Two small motors in a robot's forearm each drive a toothed belt, and each needs a mount that lets the belt be tightened.
Datum: the motor's shaft, in the casting's seat, with the belt running toward −x. The motor comes from below. It is 40 mm square with a 30 mm pilot 2.5 mm high, and has four M4 clearance holes on a 46 mm circle at 45 degrees through a 6 mm flange. The casting has M3 threads at x 10 and −4, y ±28. The seat is 70 mm wide from x 25 to −8, then narrows to 40 mm at x −26. An opening for the motor goes through it, 44 mm wide (y ±22) and at least from x 26 to −22.
Above the seat, a pulley 42 mm across starts at z 5. The belt pulls with up to 85 N, and needs 3 mm of adjustment. Dry, enclosed. 3,000 a year.

Height decides this one: the pulley starts 5 mm above the seat, so a 4 mm plate leaves it 1 mm. Steel S235 is stiff at that thickness and holds a thread.

The motor's screws come up through its flange into M4 threads in the plate. An M4 × 10 screw passes the 6 mm flange and ends level with the plate's top, so nothing stands up under the pulley.

Four slots, 3.4 mm wide with 3 mm of travel along x, let the whole motor slide to tighten the belt. They lie at y ±28, where the M3 heads clear both pulley and belt. The middle hole is 30.3 mm, for the motor's pilot.

The outline is 42 by 66 mm, with the two corners toward the belt cut back to follow the narrowing seat. It is laser cut with its slots, tapped in a jig, deburred and zinc plated.

CAD program (build123d, mm):

```python
"""Wrist motor plate."""

import math
from collections import namedtuple
from build123d import *

STOCK = 1.5
LEAD_IN = 0.5
PITCH = {3: 0.5, 4: 0.7, 5: 0.8, 6: 1, 8: 1.25}
CLEARANCE = {3: 3.4, 4: 4.5, 5: 5.5, 6: 6.6, 8: 9}


def ring(d, count, start=0, about=(0, 0)):
    """Points on a bolt circle."""
    turns = [math.radians(start + 360 * k / count) for k in range(count)]
    return [(about[0] + d / 2 * math.cos(t), about[1] + d / 2 * math.sin(t)) for t in turns]


def grid(us, vs):
    return [(u, v) for u in us for v in vs]


def grown(circles, by):
    return [(u, v, r + by) for u, v, r in circles]


Reducer = namedtuple("Reducer", "size ratio od flange pcd count m body depth rise out_d out_pcd out_count out_m bore shaft tail grams")
REDUCER = dict(
    J1=Reducer(32, 80, 147, 11, 132, 12, 5, 115, 32.5, 25, 97, 72, 12, 5, 36, 44, 39.5, (3060, 900, 400)),
    J2=Reducer(25, 81, 175, 14, 158, 12, 6, 140, 32, 30, 118, 88, 16, 6, 0, 30, 39, (2800, 3200, 150)),
    J3=Reducer(25, 70, 110, 9, 100, 12, 4, 88, 5, 47, 76, 57, 12, 5, 0, 14, 19, (1300, 500, 250)),
    J4=Reducer(20, 50, 95, 8, 84, 12, 3, 74, 25.5, 19, 62, 46, 8, 4, 21, 26, 31.5, (938, 276, 120)),
    J5=Reducer(17, 80, 80, 6, 73, 8, 3, 62, 0, 26, 50, 24.5, 10, 4, 0, 8, 8.5, (300, 150, 50)),
    J6=Reducer(14, 50, 67, 8, 0, 4, 4, 48, 8, 27, 56, 48, 8, 3, 0, 8, 36, (380, 160, 50)))
Servo = namedtuple("Servo", "name watts square flange pilot pcd m shaft shoulder reach length socket plug grams")
MINI_FIT = ("Mini-Fit 2x3", 14.2, 10, 9.5)
MICRO_FIT = ("Micro-Fit 2x3", 10.3, 7.3, 6.5)
SMALL_SERVO = Servo("Servo 100 W", 100, 40, 6, 30, 46, 4, 8, 5, 12.5, 100, 56, MICRO_FIT, 650)
SERVO = dict(J1=Servo("Flat servo 750 W", 750, 90, 8, 80, 100, 6, 19, 9.5, 28, 112, 64, MINI_FIT, 3400),
             J2=Servo("Servo 750 W", 750, 80, 8, 70, 90, 6, 19, 3.2, 24, 126, 49, None, 3400),
             J3=Servo("Servo 400 W", 400, 60, 6, 50, 70, 5, 14, 15.5, 28, 115, 84, MICRO_FIT, 1700),
             J4=SMALL_SERVO, J5=SMALL_SERVO, J6=SMALL_SERVO._replace(name="J6 servo 100 W", plug=None))
SMALL_PLATE_T = 4
WRIST_PLATE_SCREWS = grid((-28, 28), (-10, 4))  # from the motor's axis
BRACKET_HOLES = [(0, s * REDUCER["J4"].out_pcd / 2 * math.sin(math.pi / 8)) for s in (-1, 1)]


class Side(namedtuple("Side", "way level")):
    """A face that looks along `way`, such as "-Y". Its points have the two other coordinates, in the order x, y, z."""

    @property
    def normal(self):
        return Vector(*(float(self.way[0] + "1") * (a == self.way[1]) for a in "XYZ"))

    @property
    def plane(self):
        return dict(X=Plane.YZ.offset(self.level), Y=Plane.XZ.offset(-self.level), Z=Plane.XY.offset(self.level))[self.way[1]]

    def out(self, by):
        return Side(self.way, self.level + float(self.way[0] + "1") * by)

    def at(self, *points):
        return [Plane(self.plane.from_local_coords(p), self.plane.x_dir, self.normal).location for p in points]


Flat = namedtuple("Flat", "side outline rise island", defaults=[STOCK, None])  # a face milled from `rise` above it
Bore = namedtuple("Bore", "side at d depth fit", defaults=[False])  # a fit is held to IT7, and has a lead-in
Drill = namedtuple("Drill", "side points d depth reamed", defaults=[False])
Tap = namedtuple("Tap", "side points m depth fine", defaults=[None])  # `fine` is the pitch, if not coarse
Spot = namedtuple("Spot", "side points d rise")  # a counterbore or spot face, whose floor is `side`
Groove = namedtuple("Groove", "side path width depth")  # round-ended, between two points


def arcs(circles, grow=0):
    """Start, middle and end of each arc of the line that runs taut round the circles."""
    circles = grown(circles, grow)
    normals = [math.atan2(b[1] - a[1], b[0] - a[0]) - math.acos(round((a[2] - b[2]) / math.dist(a[:2], b[:2]), 13)) for a, b in zip(circles, circles[1:] + circles[:1])]
    found = []
    for k, (u, v, r) in enumerate(circles):
        sweep = (normals[k] - normals[k - 1]) % math.tau - math.tau * (r < 0)
        found.append([(u + r * math.cos(normals[k - 1] + f * sweep), v + r * math.sin(normals[k - 1] + f * sweep)) for f in (0, 0.5, 1)])
    return found


def outline(circles, grow=0):
    with BuildSketch() as sketch:
        if len(circles) == 1:
            with Locations(circles[0][:2]):
                Circle(circles[0][2] + grow)
        else:
            corners = arcs(circles, grow)
            with BuildLine():
                for before, corner in zip(corners[-1:] + corners, corners):
                    if math.dist(before[2], corner[0]) > 1e-6:
                        Line(before[2], corner[0])
                    ThreePointArc(*corner)
            make_face()
    return sketch.sketch.face()


def turned(profile, corner=0):
    """A profile (r, z) revolved about z."""
    with BuildPart() as body:
        with BuildSketch(Plane.XZ) as section:
            Polygon(*profile, align=None)
            if corner:
                fillet([v for v in section.vertices() if v.X > 0], corner)
        revolve(axis=Axis.Z)
    return body.part


def tap_drill(cut):
    """Diameter and full depth of the hole under a thread."""
    pitch = cut.fine or PITCH[cut.m]
    return round(cut.m - pitch + 0.01, 1), cut.depth + 2 * pitch


def drill_point(d):
    return d / 2 * math.tan(math.radians(20))


def slot(path, width):
    return outline([(*end, width / 2) for end in path])


def cutters(cut):
    """The room that a machined feature takes."""
    if isinstance(cut, Groove):
        with BuildPart() as track:
            extrude(cut.side.plane * slot(cut.path, cut.width), cut.depth, dir=-cut.side.normal)
        return [track.part]
    if isinstance(cut, Flat):
        face = outline(cut.outline) - outline(cut.island) if cut.island else outline(cut.outline)
        with BuildPart() as flat:
            extrude(cut.side.plane * face, cut.rise + 0.5, dir=cut.side.normal)
        return [flat.part]
    if isinstance(cut, Bore):
        r, lead = cut.d / 2, LEAD_IN * cut.fit
        profile = [(0, -cut.depth), (r, -cut.depth), *([(r, -lead)] if lead else []), (r + lead, 0), (0, 0)]
    elif isinstance(cut, Spot):
        profile = [(0, 0), (cut.d / 2, 0), (cut.d / 2, cut.rise), (0, cut.rise)]
    elif isinstance(cut, Drill):
        profile = [(0, -cut.depth - drill_point(cut.d)), (cut.d / 2, -cut.depth), (cut.d / 2, 1), (0, 1)]
    else:
        d, depth = tap_drill(cut)
        profile = [(0, -depth - drill_point(d)), (d / 2, -depth), (d / 2, -cut.depth), (cut.m / 2, -cut.depth), (cut.m / 2, 1), (0, 1)]
    hole = turned(profile)
    return [at * hole for at in cut.side.at(*([cut.at] if isinstance(cut, Bore) else cut.points))]


def machine(cuts):
    """Takes faces, bores and holes, in this order, off the piece that is being built."""
    for kinds in (Flat, Bore, (Spot, Groove), (Drill, Tap)):
        if rooms := [room for cut in cuts if isinstance(cut, kinds) for room in cutters(cut)]:
            add(rooms, mode=Mode.SUBTRACT)


def shifted(points, by):
    return [(p[0] + by[0], p[1] + by[1], *p[2:]) for p in points]


def swung(points, angle):
    c, s = math.cos(math.radians(angle)), math.sin(math.radians(angle))
    return [(p[0] * c - p[1] * s, p[0] * s + p[1] * c, *p[2:]) for p in points]


def slab(face, bottom, top, cuts=()):
    with BuildPart() as piece:
        extrude(Pos(0, 0, bottom) * face, top - bottom, dir=(0, 0, 1))
        machine(cuts)
    return piece.part


def pierced(face, *holes):
    """A flat blank with holes: (points, d), or (points, d, travel, angle) for slots."""
    with BuildSketch() as blank:
        add(face)
        for points, d, *slot in holes:
            with Locations(*points):
                if slot:
                    SlotCenterToCenter(slot[0], d, rotation=slot[1], mode=Mode.SUBTRACT)
                else:
                    Circle(d / 2, mode=Mode.SUBTRACT)
    return blank.sketch.face()


MotorPlate = namedtuple("MotorPlate", "servo thickness outline slots m holes bracket")
WRIST_PLATE = MotorPlate("J5", SMALL_PLATE_T, [(-17, -17, 4), (-7, -29, 4), (15, -27, 6), (15, 27, 6), (-7, 29, 4), (-17, 17, 4)], swung(WRIST_PLATE_SCREWS, 90), 3, None, None)
BELT_TRAVEL = 3


def plate_blank(plate):
    holes = [([(0, 0)], SERVO[plate.servo].pilot + 0.3), (plate.slots, CLEARANCE[plate.m], BELT_TRAVEL, 0)]
    return pierced(outline(plate.outline), *holes, *([plate.holes] if plate.holes else []))


def plate_cuts(plate):
    motor, top = SERVO[plate.servo], Side("+Z", plate.thickness)
    bracket = [Tap(top, shifted(BRACKET_HOLES, (plate.bracket, 0)), 4, plate.thickness + 2)] if plate.bracket else []
    return [Tap(top, ring(motor.pcd, 4, 45), motor.m, plate.thickness + 2), *bracket]


plate = WRIST_PLATE

result = slab(plate_blank(plate), 0, plate.thickness, plate_cuts(plate))
```
